A robot's painted belly has a flat recess that should read as a dark inlay. It is 1.3 mm deep. From the middle of its lower edge, the right half of the outline runs through these points, in mm across and up: 8 and 0, 12.6 and 15, 21.3 and 22.2, 21.5 and 27, with corner radii of 1.2, 2.5, 2 and 1.2. The left half mirrors it. The walls close in by 0.15 mm a side toward the floor, and the recess's edge is bevelled. The inlay must stay below the surface round it, so that a fall on the front doesn't scuff it. It carries no load. One goes on each of 20,000 robots a year.

A separate inlay in coloured ABS saves masking the belly for a second paint, and it can't chip. It is a plain moulded plate, parted at its back and gated on the upper edge, where the bevel shades the mark. The gate stands in a notch of that edge, 3 mm wide and 0.5 mm deep: on a plain edge, only 0.15 mm from the recess's wall at the floor, a stub of 0.2 mm would catch the wall and hold the plate off the floor.

I make it 1 mm thick, so it lies on the recess's floor with its face 0.3 mm below the surface. The outline is 0.3 mm inside the recess's all round. At the floor, where the walls have closed in by 0.15 mm, that leaves 0.15 mm to centre the plate while the glue sets. The belly's paint takes about 0.03 mm a side, and if plate and recess are each 0.1 mm off on their width of 43 mm, that takes another 0.1 mm a side, so 0.02 mm is still free. Set only 0.2 mm inside, the plate would then overlap the walls by 0.08 mm, and on their slope about 0.03 mm is enough to lift its face to the surface. With no load on it, it needs no pegs or ribs, and a plate of even thickness stays flat.

The model, in FreeCAD:

```python
"""Belly panel. The belly's surface is z = 0, and the middle of the recess's lower edge lies at x = 0, y = 22.6."""

import math
import FreeCAD as App
import Part
from FreeCAD import Vector

BELLY = [(21.5, 49.6, 1.2), (21.3, 44.8, 2), (12.6, 37.6, 2.5), (8, 22.6, 1.2)]  # half of the recess's outline: x, y, radius
BELLY_T = 1


def polygon(corners):
    """A face through corners (x, y, radius)."""
    points = [Vector(x, y, 0) for x, y, radius in corners]
    arcs = []
    for i, (x, y, radius) in enumerate(corners):
        corner = points[i]
        u = (points[i - 1] - corner).normalize()
        v = (points[(i + 1) % len(points)] - corner).normalize()
        half_angle = u.getAngle(v) / 2
        length = radius / math.tan(half_angle)
        middle = corner + (u + v).normalize() * (radius / math.sin(half_angle) - radius)
        arcs.append((corner + u * length, middle, corner + v * length))

    edges = []
    for i, (start, middle, end) in enumerate(arcs):
        edges.append(Part.LineSegment(arcs[i - 1][2], start).toShape())
        edges.append(Part.Arc(start, middle, end).toShape())
    return Part.Face(Part.Wire(edges))


def about_y(half):
    return [(-x, y, radius) for x, y, radius in half] + half[::-1]


def belly_outline(grow):
    return polygon(about_y(BELLY)).makeOffset2D(grow)


outline = belly_outline(-0.3).translated(Vector(0, 0, -BELLY_T - 0.3))
panel = outline.extrude(Vector(0, 0, BELLY_T))

# The gate's notch in the upper edge, 3 wide and 0.5 deep, keeps its stub off the recess's wall
notch = Part.makeBox(3, 1.2, BELLY_T + 1, Vector(-1.5, 48.8, -BELLY_T - 1))

result = panel.cut(notch)
Part.show(result)
```
